An electromagnet shakes a feeder tray by pulling a steel armature. This piece hangs the armature from the tray's carrier plate.

Datum: the carrier's underside, z down; the armature's back face is x = 0, with the magnet beyond it.

- Carrier: 15 or 20 mm thick, with two 12 mm holes at x = -12.5, y = ±14. Their play lets the magnet gap be set by 2 mm each way.
- Armature: 12 thick, 60 wide, 40 high, its middle 45 mm down, with M6 threads at y = ±15.
- Pull: 300 N along x, up to 53 times a second.
- It passes an opening 70 mm wide whose rear edge is at x = -32. Keep 5 mm clear there after the 2 mm of setting.
- It mustn't draw the magnet's field away from the armature.

Two per machine, 120 a year.

The field rules out steel; aluminium 6061-T6 leaves the flux in the armature. The opening allows 32 - 7 = 25 mm of depth, and the stem uses all of it, because depth gives stiffness. It is 50 mm wide, 10 clear on each side, and 65 long, so it backs the armature's full height.

The pull bends it with 300 x 45 = 13,500 N mm. On 50 x 25² / 6 = 5,200 mm³ that is 2.6 MPa, and the armature moves about 0.002 mm. The gap stays as it was set.

Two blind M8 threads in the top, 20 deep, suit both carrier thicknesses with one screw length. Two M6 screws come through from behind; counterbores 6.5 deep sink their heads, so they take nothing from the 5 mm of swing room.

The stem is a length sawn from flat bar, then faced, drilled and tapped.

The part in build123d (millimetres):

```python
"""Armature stem. The origin is the middle of its top face, and z points up; the armature's back face, x = 0 in the brief, is x = 12.5 here."""

from dataclasses import dataclass
from build123d import *

ARMATURE = (12, 60, 40)
STEM = (25, 50)
STEM_DROP = 65
METRIC = {2.5: (0.45, 2.9, 4.5, 2), 3: (0.5, 3.4, 5.5, 2.5), 4: (0.7, 4.5, 7, 3), 5: (0.8, 5.5, 8.5, 4), 6: (1, 6.6, 10, 5), 8: (1.25, 9, 13, 6), 10: (1.5, 11, 16, 8)}
DOWN = (Align.CENTER, Align.CENTER, Align.MAX)


def outline(*points):
    """A face from its corners. A third number rounds that corner, or chamfers it if negative."""
    with BuildSketch() as sketch:
        Polygon(*[p[:2] for p in points], align=None)
        for u, v, size in [p for p in points if len(p) > 2]:
            corner = sketch.vertices().sort_by_distance((u, v, 0))[0]
            fillet(corner, size) if size > 0 else chamfer(corner, -size)
    face = sketch.face()
    return face if face.normal_at().Z > 0 else -face


def along_x(x=0, y=0, z=0, way=1):
    return Plane((x, y, z), (0, 1, 0), (way, 0, 0))


def along_z(x=0, y=0, z=0, way=1):
    return Plane((x, y, z), (1, 0, 0), (0, 0, way))


@dataclass(frozen=True)
class Holes:
    """Like holes in one face; the plane's normal points out of the work."""

    plane: Plane
    spots: list
    d: float
    depth: float
    kind: str = "plain"  # plain, tapped or reamed
    blind: bool = False
    counterbore: tuple = ()
    countersink: float = 0
    pitch: float = 0

    def places(self, sunk=True):
        """Where the head of each screw bears."""
        return [self.plane.location * Pos(u, v, -self.counterbore[1] if self.counterbore and sunk else 0) for u, v in self.spots]

    def threads(self):
        ends = [(p.position, (p * Pos(0, 0, -self.depth)).position) for p in self.places(False)]
        return [{"male": False, "d": self.d, "pitch": self.pitch, "from": list(a), "to": list(b)} for a, b in ends]


def clear(plane, spots, thread, depth, sunk=0, flush=False):
    """Clearance holes; sunk: the depth of a counterbore; flush: a countersink for ISO 10642."""
    _, hole, head, _ = METRIC[thread]
    return Holes(plane, spots, hole, depth, counterbore=(head + 1, sunk) if sunk else (), countersink=round(2.24 * thread + 0.2, 1) if flush else 0)


def tapped(plane, spots, thread, depth, blind=False, pitch=0):
    return Holes(plane, spots, thread, depth, "tapped", blind, pitch=pitch or METRIC[thread][0])


def drill(*patterns):
    for h in patterns:
        r, end = h.d / 2, h.depth
        side = [(r, 0), (r, -end)]
        if h.counterbore:
            side[:1] = [(h.counterbore[0] / 2, 0), (h.counterbore[0] / 2, -h.counterbore[1]), (r, -h.counterbore[1])]
        if h.countersink:
            side[:1] = [(h.countersink / 2, 0), (r, r - h.countersink / 2)]
        if h.blind and h.kind != "plain":
            r, end = ((h.d - h.pitch) / 2, end + 3 * h.pitch) if h.kind == "tapped" else (r - 0.1, end + 1)
            side += [(r, -h.depth), (r, -end)]
        section = Plane.XZ * outline((0, 0), *side, (0, -end - (0.6 * r if h.blind else 0)))
        with Locations(*h.places(False)):
            add(Solid.revolve(section, 360, Axis.Z), mode=Mode.SUBTRACT)


ARMATURE_SCREWS = [(-15, 0), (15, 0)]


def stem_holes():
    return [tapped(along_z(), [(0, -14), (0, 14)], 8, 20, blind=True), clear(along_x(-STEM[0] / 2, 0, ARMATURE[2] / 2 - STEM_DROP, -1), ARMATURE_SCREWS, 6, STEM[0], sunk=6.5)]


with BuildPart() as stem:
    Box(*STEM, STEM_DROP, align=DOWN)
    drill(*stem_holes())

result = stem.part
```
